- Carries one driven wheel of a 110 kg robot, so that it can drop 6 mm and rise 14. Datum: the pivot axis; x toward the wheel, z up.
- Pivot: a Ø20 journal, 34.2 long between its shoulders, with two flanged bushes, Ø24 outside, 12 long, flanges 3 thick.
- Wheel axle: Ø17 at x 110, drawn against the arm's outer face by a nut. A plate under the nut takes the motor's 30 N m into two M6 screws at x 134 and 148.
- Spring: Ø25, upright at x 148, its foot at z 15.
- Rebound buffer: Ø10, 5 high, M4 stud 6 long, at x 155; it lands on the chassis floor at z −24.
- Worst wheel load: 530 N, 84 mm outboard of the arm's middle.
- 80 a year.

The wheel hangs beside the arm, so 530 N × 84 mm = 45 N m twist it. That asks for a thick, solid piece. I mill it from 6061-T6 plate, 28 mm wide: with the two bush flanges it leaves 0.2 mm of play on the journal.

A window between pivot and axle saves weight and leaves two ribs, about 30 mm apart. The twist puts 1.5 kN sideways on each. The lower rib is 8.7 mm thick at its thinnest and sees about 38 MPa, far below yield.

The underside rises from z −20 at the pivot to −10.6 at the nose. With a straight underside the nose would sink to −20 − 166 × sin 3° = −28.7 at full drop and hit the floor at −24. As it is, the buffer lands first.

A pocket of 26 mm, 5 deep, holds the spring's foot. The M6 threads go right through, so one arm fits either side.

The model, in CadQuery:

```python
"""Swing arm, drawn on its side: the origin is on the pivot axis, x points toward the wheel, y is up (the brief's z), and z runs along the pivot axis."""

import math
import cadquery as cq

PIVOT_BUSH = (20, 24, 12, 30, 3)
AXLE_D = 17
TORQUE_SCREW_X = (24, 38)
SWING_LEN = 110
SWING_W = 28
SWING_R = 20
SWING_NOSE = 166
SWING_BELLY, SWING_HEEL, SWING_STOP, BUFFER = 16, 10.6, 155, (10, 5, 6)  # the arm's depth under its axis 15 past the axle, and at the buffer; the buffer's x; buffer: diameter, height, stud
SPRING_AT = 148
SPRING_D = 25
SPRING_POCKET = 5
PITCH = {3: 0.5, 4: 0.7, 5: 0.8, 6: 1, 8: 1.25, 12: 1.5}


def outline(points):
    """A closed profile through corners (x, y, radius)."""
    spots, bends = [cq.Vector(x, y) for x, y, r in points], []
    for before, p, after, (x, y, r) in zip([spots[-1], *spots], spots, [*spots[1:], spots[0]], points):
        a, b = (p - before).normalized(), (after - p).normalized()
        leg = r * math.tan(a.getAngle(b) / 2)
        start, end = p - a * leg, p + b * leg
        bends.append(((start.x, start.y), (end.x, end.y)))
    profile = cq.Workplane("XY", origin=(0, 0, -SWING_W / 2)).moveTo(*bends[-1][1])
    for start, end in bends:
        profile = profile.lineTo(*start).tangentArcPoint(end, relative=False)
    return profile.close()


def swing_arm_body():
    """Its underside rises toward the nose, to clear the floor as the wheel drops."""
    under = [(-SWING_R, -SWING_R, SWING_R - 1), (SWING_LEN / 2, -SWING_R, 50), (SWING_LEN + 15, -SWING_BELLY, 20), (SWING_STOP - 10, -SWING_HEEL, 10), (SWING_NOSE, -SWING_HEEL, 2)]
    body = outline([*under, (SWING_NOSE, SWING_R, 2), (-SWING_R, SWING_R, SWING_R - 1)]).extrude(SWING_W)

    x0, x1 = 28, SWING_LEN - 24
    window = cq.Workplane("XY", origin=((x0 + x1) / 2, 0, 0)).box(x1 - x0, 20, SWING_W + 2).edges("|Z").fillet(8)
    return body.cut(window)


side = cq.Workplane("XY", origin=(0, 0, SWING_W / 2))
heel = cq.Workplane("XZ", origin=(SWING_STOP, -SWING_HEEL, 0))
thread = BUFFER[2] + 2

arm = swing_arm_body()

# the bores for the pivot bush and the axle
for x, d in ((0, PIVOT_BUSH[1]), (SWING_LEN, AXLE_D)):
    arm = arm.copyWorkplane(side).pushPoints([(x, 0)]).cskHole(d, d + 1, 90)

# For the torque plate, on either side, and for the buffer that stops on the floor.
arm = arm.copyWorkplane(side).pushPoints([(SWING_LEN + x, 0) for x in TORQUE_SCREW_X]).hole(6)
arm = arm.copyWorkplane(heel).pushPoints([(0, 0)]).cboreHole(4 - PITCH[4], 4, thread, thread + 3 * PITCH[4])

# the spring's pocket
arm = arm.cut(
    cq.Workplane("XZ", origin=(SPRING_AT, SWING_R, 0))
    .circle((SPRING_D + 1) / 2)
    .extrude(SPRING_POCKET)
)

result = arm
```
